The turning neck of a small robot runs in two 6804 bearings (20 × 32 × 7), stacked directly on each other. Design what holds them.

Measure up from the steel bracket that it stands on. The bracket has a 28.6 hole on the neck axis, which supports the lower bearing's outer ring, and four M3 threads on a 44 circle at 45°. Steel plates rise 23 to the left and right of the axis, up to height 4. The neck shaft has a 23.5 shoulder on the upper bearing from height 14, and widens to 30 at height 17. A plastic collar with a 37.2 bore slips over the top 5 mm, rests on the top face at height 16 and is bonded there.

A push at the head puts 2.2 N m on the bearing pair; the head itself weighs 5 N. Yearly need: 1,000.

Both bearings must sit in one true bore, so the housing is turned from 6061-T6 aluminium with the 32 mm seat cut in one setting, 14 mm deep. Their centres are 7 mm apart, so the 2.2 N m push becomes about 310 N on each; the 2.5 mm wall round the seat carries it.

A 2 mm lip at the top, with a 28.6 mm bore, holds the upper outer ring and clears the shaft's 23.5 mm shoulder. The bracket closes the bottom. The total height of 16 mm leaves 1 mm under the wide part of the shaft. The outside is 37 mm, for the collar.

The flange is 51 mm across and 4 mm thick, with four 3.4 mm holes on the 44 mm circle, far enough out for button heads to clear the body. A full round flange would hit the plates at 23 mm, so two flats are milled on it, 42 mm apart.

The part in CadQuery (millimetres):

```python
"""Neck housing."""

import cadquery as cq

CLEAR = {2: 2.4, 2.5: 2.9, 3: 3.4, 4: 4.5, 6: 6.6}

NECK_CIRCLE = 44
NECK_FLANGE = 4
NECK_FLATS = 42
NECK_HOUSING_LONG = 16

HOUSING_D = 37
HOUSING_FLANGE = 51

B6804 = (20, 23.8, 28.5, 32, 7)


def housing(bearing, count, long):
    """A flanged housing, turned about z from the flange's face: a seat for so many bearings and their shoulder."""
    seat = count * bearing[4]
    # diameter and height
    outside = [
        (HOUSING_FLANGE, 0),
        (HOUSING_FLANGE, NECK_FLANGE),
        (HOUSING_D, NECK_FLANGE),
        (HOUSING_D, long - 0.5),
        (HOUSING_D - 1, long),
    ]
    bore = [
        (bearing[3] + 0.8, 0),
        (bearing[3], 0.4),
        (bearing[3], seat),
        (bearing[2] + 0.1, seat),
        (bearing[2] + 0.1, long),
    ]
    return (
        cq.Workplane("XZ")
        .polyline([(d / 2, z) for d, z in outside + bore[::-1]])
        .close()
        .revolve(360, (0, 0, 0), (0, 1, 0))
    )


result = (
    housing(B6804, 2, NECK_HOUSING_LONG)
    .faces(">Z")
    .workplane(origin=(0, 0, 0))
    .polarArray(NECK_CIRCLE / 2, 45, 360, 4)
    .hole(CLEAR[3])
    .intersect(cq.Workplane("XY").box(NECK_FLATS, 2 * HOUSING_FLANGE, 4 * NECK_HOUSING_LONG))
)
```
